- Job: closes one end of the roller housing under a fruit crusher's hopper, and stands the hopper on the frame.
- Datum: machine centre, frame top.
- Above: the hopper's end wall, 1 mm stainless, rises outward at 49° from a point 82 mm out and 78 mm up. The skirt joins its outer face.
- Sides: upright stainless cheeks, outer faces 95 mm each side of centre. Their end edges slope from 82 mm out at the top to 113 mm out at the frame.
- Below: a cross member 25 mm wide, centred 130 mm out, with two M8 screws standing up 77 mm each side of centre.
- Load per screw in a jam: 400 N down, 150 N up.
- Splashed with pulp inside; hosed down.
- Quantity: 6,000 a year.

One folded strip can do all of this: 304 sheet, 1 mm thick and 190 mm wide, so that it covers the edges of both cheeks. It is laser cut, folded, welded into the hopper and passivated.

From the top, a 20 mm lap lies on the outside of the end wall, which gives room for spot welds. The strip then turns and runs down and outward along the cheeks at 68°. At the frame it turns flat into a foot that reaches 145 mm out.

The foot ends in a 12 mm lip, folded down just outside the cross member. The lip stiffens the foot and turns its raw edge down. Two 10 mm holes give the M8 screws 2 mm of play, for the error of a welded hopper.

Pressed down, the foot bends in the 4.5 mm between its bend and the cross member: two screws at 400 N make 800 x 4.5 / (190 x 1² / 6) = 114 MPa.

Lift is harder on it, as it pulls only round the nuts. A plain 16 mm washer ends 9 mm from the bend, and the load spreads over some 16 + 2 x 9 = 34 mm: 150 x 9 / (34 x 1² / 6) = 238 MPa, over the 210 MPa at which 304 may yield. So the nuts need 24 mm washers, which end 5 mm from the bend and spread the load as widely: 150 x 5 / (34 x 1² / 6) = 132 MPa.

The part in CadQuery (millimetres):

```python
"""Skirt."""

from math import atan2, cos, degrees, radians, sin, tan
import cadquery as cq

FOOT_HOLE = 10
SHEET = 1
HOPPER_L = 610
HOPPER_H = 308
RIM = 24
LIP = 12
THROAT_X, THROAT_Y, THROAT_H = 82, 95, 78
MOUTH_X = HOPPER_L / 2 - RIM
RISE = HOPPER_H - THROAT_H
END_SLOPE = degrees(atan2(RISE, MOUTH_X - THROAT_X))
SKIRT_X = 113
SKIRT_LAP = 20
FOOT_X = 145
FOOT_BOLT_X = 130
FOOT_BOLT_Y = 77
SKIRT_SLOPE = degrees(atan2(THROAT_H, SKIRT_X - THROAT_X))


def setback(angle, radius=SHEET):
    """From the sharp corner to where a bend of that radius begins."""
    return radius * tan(radians(angle / 2))


turn = 180 - SKIRT_SLOPE - END_SLOPE
upper, lower = setback(turn), setback(SKIRT_SLOPE)
along, rise = cos(radians(END_SLOPE)), sin(radians(END_SLOPE))

# Sharp corners of the bends in the XZ plane, on the outside and the inside of each
outer = [(THROAT_X, THROAT_H), (SKIRT_X, 0), (FOOT_X, SHEET)]
inner = [
    (THROAT_X + SHEET * rise + upper * along, THROAT_H - SHEET * along + upper * rise),
    (SKIRT_X + lower, SHEET),
    (FOOT_X - SHEET, 0),
]
lap_end = (THROAT_X + SKIRT_LAP * along, THROAT_H + SKIRT_LAP * rise)

skirt = (
    cq.Workplane("XZ")
    .polyline([
        lap_end,
        outer[0],
        outer[1],
        inner[2],
        (FOOT_X - SHEET, SHEET - LIP),
        (FOOT_X, SHEET - LIP),
        outer[2],
        inner[1],
        inner[0],
        (lap_end[0] + SHEET * rise, lap_end[1] - SHEET * along),
    ])
    .close()
    .extrude(THROAT_Y, both=True)
)

for radius, corners in ((2 * SHEET, outer), (SHEET, inner)):
    bends = [skirt.edges(cq.selectors.NearestToPointSelector((x, 0, z))).val() for x, z in corners]
    skirt = skirt.newObject(bends).fillet(radius)

bolt_holes = (
    cq.Workplane("XY")
    .pushPoints([(FOOT_BOLT_X, -FOOT_BOLT_Y), (FOOT_BOLT_X, FOOT_BOLT_Y)])
    .circle(FOOT_HOLE / 2)
    .extrude(SHEET)
)

result = skirt.cut(bolt_holes)
```
